This floor carries every unit of a 143 kg benchtop centrifuge. Datum, in mm: x from the casing's left side, y from its front edge, z from the bench.

- Six M5 feet under z 17: x 55/500/720 at y 28, x 120/425/720 at y 554.
- Round (272,320): four M10 guard pillars, radius 290, from 45°; three M8 motor mounts, radius 100, from 90°, bearing 33 kg.
- Compressor, M5: (655±72,125±80).
- M4: condenser (703,260), (703,515); converter (300±97,525); brake resistor (102±82,440); power supply (535±33,405).
- Circuit board standoffs: x 251/330/409, y 51/149.
- M4 earth studs: (600,470), (535,40), (445,565), (622,492).
- Casing sides, inside faces x 1.5 and 768.5, M5: y 45/220/395/570, z 32.
- Front wall at y 0, z 36; rear wall at y 588.5, z 32; each M4 at x 140/385/630.
- Damp air.
- 1,200 a year.

Nearly every neighbour needs a thread or a hole at its own place, so I laser cut the tray from S235 sheet and fold up its four edges. A changed unit then needs a new cutting file and no tool.

The sheet is 5 mm thick. The motor mounts stand between two rows of feet 526 mm apart. Taken as a flat strip 767 mm wide, it sags 324 x 526³ / (48 x 210,000 x 7,990) = 0.6 mm; at 3 mm it would sag 2.7 mm. The thickness also gives M5 six turns and M4 seven, so feet, units and casing screw straight into tapped holes without nuts.

Pillars and mounts have threads of their own. They get 11 and 9 mm clearance holes for screws from below.

The rims are 27 mm high, stiffen the edges and take the casing and wall screws. Their holes are drilled and tapped after folding: those for casing and rear wall start only 2.5 and 3 mm above the bend, and would stretch if cut in the flat sheet. They stop short of each other at the corners, so each folds freely and nothing is welded. Both side rims run back to y 578.5, which leaves 6 mm of steel behind the rearmost casing threads and still clears the back rim. Ending 5 mm sooner, they would leave only 1 mm, and the threads could break out there. Earth studs and standoffs are pressed in. Zinc plating protects the tray from damp.

The part in OpenSCAD (millimetres):

```openscad
// Base tray.

$fn = 96;
eps = 0.01;

WIDTH = 770;
DEPTH = 590;
FOOT_H = 17;
SKIN = 1.5;
WALL_T = 2;
PLATE_T = 5;
BACK = DEPTH - SKIN;
FRONT_WALL_Y = -WALL_T;
TRAY_RIM = 27;
FEET = [
    for (x = [55, 500, 720]) [x, 28],
    for (x = [120, 425, 720]) [x, 554]
];
TRAY_SCREW_Z = 32;
SIDE_SCREWS = [for (i = [0:3]) [45 + 175 * i, TRAY_SCREW_Z]];
WALL_SCREWS = [for (x = [140, WIDTH / 2, WIDTH - 140]) [x, TRAY_SCREW_Z]];
FRONT_SCREWS = [for (s = WALL_SCREWS) [s.x, 36]];
AXIS = [272, 320];
PILLAR_R = 290;
MOUNT_R = 100;
COMPRESSOR_AT = [655, 125];
COMPRESSOR_FEET = [for (x = [-72, 72], y = [-80, 80]) [x, y]];
CONDENSER_AT = [715, 390];
CONDENSER_FEET = [[-12, -130], [-12, 125]];
CONVERTER_AT = [300, 525];
CONVERTER = [180, 90, 90];
RESISTOR_AT = [102, 440];
RESISTOR = [150, 60, 30];
SUPPLY_AT = [535, 405];
SUPPLY = [52, 78, 28];
SUPPLY_BOARD_AT = [330, 100];
BOARD_POSTS = [for (x = [-79, 0, 79], y = [-49, 49]) [x, y]];
EARTH_STUDS = [[600, 470], [535, 40], [445, 565], [622, 492]];
STUD_SEAT = 4.02;

function polar(r, angle) = r * [cos(angle), sin(angle)];
function ring(r, count, start = 0) =
    [for (i = [0:count - 1]) polar(r, start + 360 * i / count)];
function about(centre, spots) = [for (p = spots) centre + p];
function ears(size) = [for (s = [-1, 1]) [s * (size.x / 2 + 7), 0]];

PILLARS = ring(PILLAR_R, 4, 45);
MOUNTS = ring(MOUNT_R, 3, 90);
UNIT_SCREWS = concat(
    about(CONVERTER_AT, ears(CONVERTER)),
    about(RESISTOR_AT, ears(RESISTOR)),
    about(SUPPLY_AT, ears(SUPPLY))
);

function at_x(x, spots) = [for (p = spots) [x, p[0], p[1]]];
function at_y(y, spots) = [for (p = spots) [p[0], y, p[1]]];
function at_z(z, spots) = [for (p = spots) [p[0], p[1], z]];

t = PLATE_T;
left = SKIN;
front = FRONT_WALL_Y + WALL_T;

// Holes through the plate, from its outer face inward.
module holes(d, starts, turn = [0, 0, 0]) {
    for (p = starts)
        translate(p)
            rotate(turn)
                translate([0, 0, -eps])
                    cylinder(d = d, h = t + 2 * eps);
}

// A bent edge of inside radius t; corner is the middle of its outer corner line.
module flange(corner, turn, height, length, reach = 3 * t) {
    step = 360 / $fn;
    bend = [2 * t, 2 * t];
    translate(corner)
        rotate([90, 0, turn])
            linear_extrude(height = length, center = true)
                polygon(concat(
                    [[reach, 0]],
                    [for (a = [270:-step:180]) bend + polar(2 * t, a)],
                    [[0, height], [t, height]],
                    [for (a = [180:step:270]) bend + polar(t, a)],
                    [[reach, t]]
                ));
}

module plate() {
    translate([left + 2 * t, front + 2 * t, FOOT_H])
        cube([WIDTH - 2 * left - 4 * t, BACK - front - 4 * t, t]);

    // Sides, run back to the rear bend to back up the last casing threads
    for (side = [[left, 0], [WIDTH - left, 180]])
        flange([side[0], (front + BACK + 2 * t) / 2, FOOT_H], side[1],
               TRAY_RIM, BACK - front - 6 * t);

    // Front and back
    flange([WIDTH / 2, front, FOOT_H], 90, TRAY_RIM, WIDTH - 4, reach = 2.1 * t);
    flange([WIDTH / 2, BACK, FOOT_H], -90, TRAY_RIM, WIDTH - 8 * t, reach = 2.1 * t);
}

difference() {
    plate();

    // Rim screws
    holes(5, at_x(left, SIDE_SCREWS), [0, 90, 0]);
    holes(5, at_x(WIDTH - left, SIDE_SCREWS), [0, -90, 0]);
    holes(4, at_y(front, FRONT_SCREWS), [-90, 0, 0]);
    holes(4, at_y(BACK, WALL_SCREWS), [90, 0, 0]);

    // Floor holes
    holes(11, at_z(FOOT_H, about(AXIS, PILLARS)));
    holes(9, at_z(FOOT_H, about(AXIS, MOUNTS)));
    holes(5, at_z(FOOT_H, concat(FEET, about(COMPRESSOR_AT, COMPRESSOR_FEET))));
    holes(4, at_z(FOOT_H, concat(UNIT_SCREWS, about(CONDENSER_AT, CONDENSER_FEET))));
    holes(STUD_SEAT, at_z(FOOT_H, EARTH_STUDS));
    holes(4.2, at_z(FOOT_H, about(SUPPLY_BOARD_AT, BOARD_POSTS)));
}
```
